- Carries a row of bristles that stirs up settled sand under a pool robot, between two suction slots 150 mm long.
- Datum: robot's centre, z from the pool floor, Y across the travel.
- Takes 20 bought nylon tufts, Ø3 × 7.4 with wire anchors. Their tips must rest on the floor.
- Guided by two bores in the tray at y = ±75: Ø6.7 at their top, z = 26, widening downward.
- The tray's underside above the bar is at z = 10.4.
- The posts' tops stand inside the tray, which is under suction while a pump runs: a part of the 0.05 bar over the whole water path.
- Must float: 2 mm up over unevenness, 1 mm down, and stay on when the robot is lifted.
- May bear only with its own weight, since thrust is scarce.
- Sand, chlorine. 50,000 a year.

A floating brush needs free guides more than strength. I mould bar and posts together in acetal, which slides wet and holds stapled tufts.

The bar is 160 × 8 × 3.4 mm. Its underside lies at z = 5 and its back at 8.4, which leaves exactly 2 mm to the tray above. Tufts stand every 7.5 mm in holes 2.91 mm wide and 2.4 mm deep, so 1 mm of bar closes each hole.

The two posts are 6.6 mm at the root and taper with the draft. The tray's bores taper the same way, so about half a millimetre of play remains along the whole length, a quarter on each side. Finer sand falls through, but a grain of 0.3 to 0.5 mm can wedge a post, so the float must be tried in sand before release. The posts end at z = 27. A steel weight, screwed on each, then catches on the guide after 1 mm of drop. The posts are cored from below to avoid sink marks in the bar.

The weights keep the tips on the floor while a pump runs. With plain washers in their place the brush would weigh only 4 g in water, or 0.04 N, and the tray's suction pulls on the posts' 68 mm²: 0.006 bar would be enough to lift it, and the whole 0.05 bar would pull with 0.34 N. So I fit two weights of 316 stainless steel, Ø18 × 12 mm with a 3.2 mm bore, on 2.9 × 19 screws that go 7 mm into the posts. They bring the brush to 0.44 N in water, 0.1 N more than the whole 0.05 bar can pull.

CAD program (FreeCAD, mm):

```python
"""Brush bar. Slides in the tray on two posts. The steel weights on them hold it down against the suction, and it hangs by them when the robot is lifted."""

import math
import FreeCAD as App
import Part
from FreeCAD import Vector

DRAFT = 0.7  # degrees, on moulded walls, ribs and bosses
BOSS_D = 6.6
PILOT_D = 2.4
BRUSH_L, BRUSH_T, TUFTS, TUFT_PITCH, TUFT_L, TUFT_ROOT = 160, 3.4, 20, 7.5, 5, 2.4
BRUSH_POST_Y, BRUSH_GUIDE_Z, BRUSH_DROP = 75, 26, 1  # the brush floats under the wheels' axis, and bears with its own weight only
BRUSH_BACK = TUFT_L + BRUSH_T


def tan(degrees):
    return math.tan(math.radians(degrees))


BRUSH_POSTS = [(0, -BRUSH_POST_Y), (0, BRUSH_POST_Y)]


def post(x, y, d, root, tip, draft=DRAFT):
    """A boss, pin or hole: d across at its root, and narrower by the draft at its tip."""
    height = tip - root
    return Part.makeCone(d / 2, d / 2 - height * tan(draft), height, Vector(x, y, root))


def pilot(x, y, mouth, floor, d=PILOT_D):
    """The cored hole for a thread-forming screw, with its lead-in."""
    lead = 0.4
    depth = mouth - floor
    core = Part.makeCone(d / 2 - depth * tan(0.55), d / 2, depth - lead, Vector(x, y, floor))
    mouth_cone = Part.makeCone(d / 2, d / 2 + 0.4, lead, Vector(x, y, mouth - lead))
    return [core, mouth_cone]


def rib(length, width, root, tip, draft=DRAFT):
    """A rib hanging from its root: length by width there, and smaller by the draft at its tip."""
    less = (root - tip) * tan(draft)
    x, y = length / 2, width / 2
    # makeWedge tapers along Y, so it is turned to stand along Z
    wedge = Part.makeWedge(-x + less, tip, -y + less, -y, -x,
                           x - less, root, y - less, y, x)
    return wedge.rotated(Vector(0, 0, 0), Vector(1, 0, 0), 90)


top = BRUSH_GUIDE_Z + BRUSH_DROP

bar = rib(8, BRUSH_L, BRUSH_BACK, TUFT_L, 1)
bar = bar.multiFuse([post(x, y, BOSS_D, BRUSH_BACK, top) for x, y in BRUSH_POSTS]).removeSplitter()

holes = []
for x, y in BRUSH_POSTS:
    holes += pilot(x, y, top, top - 10)
    holes.append(post(x, y, 2.6, TUFT_L, top - 12))
for i in range(TUFTS):
    y = (i - (TUFTS - 1) / 2) * TUFT_PITCH
    holes.append(Part.makeCylinder(2.91 / 2, TUFT_ROOT, Vector(0, y, TUFT_L)))

result = bar.cut(holes)
Part.show(result)
```
